- Hinge-side upright of a glazed cabinet door weighing 70 N.
- Datum: front edge beside the glass, at mid-height. Measure outward and back.
- The cabinet's frame edge is 70 outward, and its opening ends at ±690. The door needs a 2 mm gap and lies flush in a 22 mm frame.
- Two rails have rounded tenons, 40 high, 7.8 thick, reaching from 10 to 42 outward, centred 12 back and at ±652.
- The pane is 4 thick. Its edge is 8 outward and needs 2 mm of room. Sealant 1 thick lies in front of it and a 9 mm bead behind.
- Three hinge leaves, 60 long and 2 thick, cover 17 mm of the outer edge from the front, at 0 and ±586. Each has three 3.5 x 20 screws, 20 apart, 11 back.
- The top hinge is pulled with 15 N.
- 60 a year, indoors.

The gap and the opening give a pine strip 68 wide, 22 thick and 1,376 long. The glazing layers add up from the rear: 9, 4 and 1 leave a lip of 8 mm. The rebate is 10 wide, for the pane's edge and its room.

The mortises start directly behind the lip, 8 mm wide, so the lip stays whole and 6 mm of wood remains at the rear. They are 33 deep, 1 mm more than the tenons, and leave 25 mm to the outer edge. About 16 mm of wood is left at each end of the stile.

The hinge recesses are 2 mm deep, so the leaves lie flush and the hinge itself sets the gap. Their inner corners have a 4 mm radius, as the router leaves them. The screw pilots are 2.5 mm. The outer front edges are eased to 1.5 mm; the edge beside the glass stays crisp.

The model, in CadQuery:

```python
"""Left door stile."""

import cadquery as cq

HEIGHT = 1480
STOCK = 22  # thickness of face frame and door
FIT = 0.2  # room for glue in a joint
EASE = 1.5  # radius of the outer front edges
FRAME_W = 50
OPEN_H = HEIGHT - 2 * FRAME_W
MORTISE, GLUE_ROOM = 8, 1  # width, and depth beyond the tenon
GAP, DOOR_FRAME = 2, 68
DOOR_H = OPEN_H - 2 * GAP
SIGHT_H = DOOR_H - 2 * DOOR_FRAME
LIP = 8
REBATE = 10
DOOR_TENON_L, DOOR_TENON_W, DOOR_TENON_Z = 32, 40, 32  # length, width, and middle from the glazed opening
DOOR_TENON_Y = LIP + MORTISE / 2
HINGE_SCREW = (3.5, 20)
PILOT = {3: 2, 3.5: 2.5}
HINGE_L, KNUCKLE, HINGE_PITCH = 60, 6, 586
LEAF_W, LEAF_T, LEAF_R = 20, 2, 4
HINGE_HOLES = (-20, 0, 20)
HINGE_Y = -KNUCKLE / 2
HINGE_ZS = (-HINGE_PITCH, 0, HINGE_PITCH)
HINGE_SCREW_ZS = [z + h for z in HINGE_ZS for h in HINGE_HOLES]
RECESS_L, RECESS_W = HINGE_L + FIT, LEAF_W + HINGE_Y


def pilot(screw, through):
    """Diameter and depth of the pilot hole for a screw that first passes another piece."""
    return PILOT[screw[0]], screw[1] - through + 1


def mortises(x, y, z, tenon_l, tenon_w):
    """The two round-ended mortises in a stile's edge at x"""
    return (
        cq.Workplane("YZ", origin=(x, 0, 0))
        .pushPoints([(y, z), (y, -z)])
        .slot2D(tenon_w + FIT, MORTISE, 90)
        .extrude(-(tenon_l + GLUE_ROOM))
    )


def door_stile():
    """Origin: middle of the front edge beside the glass."""
    rebate = cq.Workplane(origin=(0, LIP, 0)).box(2 * REBATE, STOCK, DOOR_H, centered=(True, False, True))
    return (
        cq.Workplane(origin=(-DOOR_FRAME, 0, 0))
        .box(DOOR_FRAME, STOCK, DOOR_H, centered=(False, False, True))
        .faces("<Y")
        .edges("not >X")
        .fillet(EASE)
        .cut(rebate)
        .cut(mortises(-REBATE, DOOR_TENON_Y, SIGHT_H / 2 + DOOR_TENON_Z, DOOR_TENON_L, DOOR_TENON_W))
    )


stile = door_stile()
x = -DOOR_FRAME

recesses = (
    cq.Workplane("YZ", origin=(x, 0, 0))
    .pushPoints([(0, z) for z in HINGE_ZS])
    .rect(2 * RECESS_W, RECESS_L)
    .extrude(LEAF_T)
    .edges("|X")
    .fillet(LEAF_R)
)

d, depth = pilot(HINGE_SCREW, LEAF_T)
pilot_holes = (
    cq.Workplane("YZ", origin=(x + LEAF_T, 0, 0))
    .pushPoints([(STOCK / 2, z) for z in HINGE_SCREW_ZS])
    .circle(d / 2)
    .extrude(depth)
)

result = stile.cut(recesses).cut(pilot_holes)
```
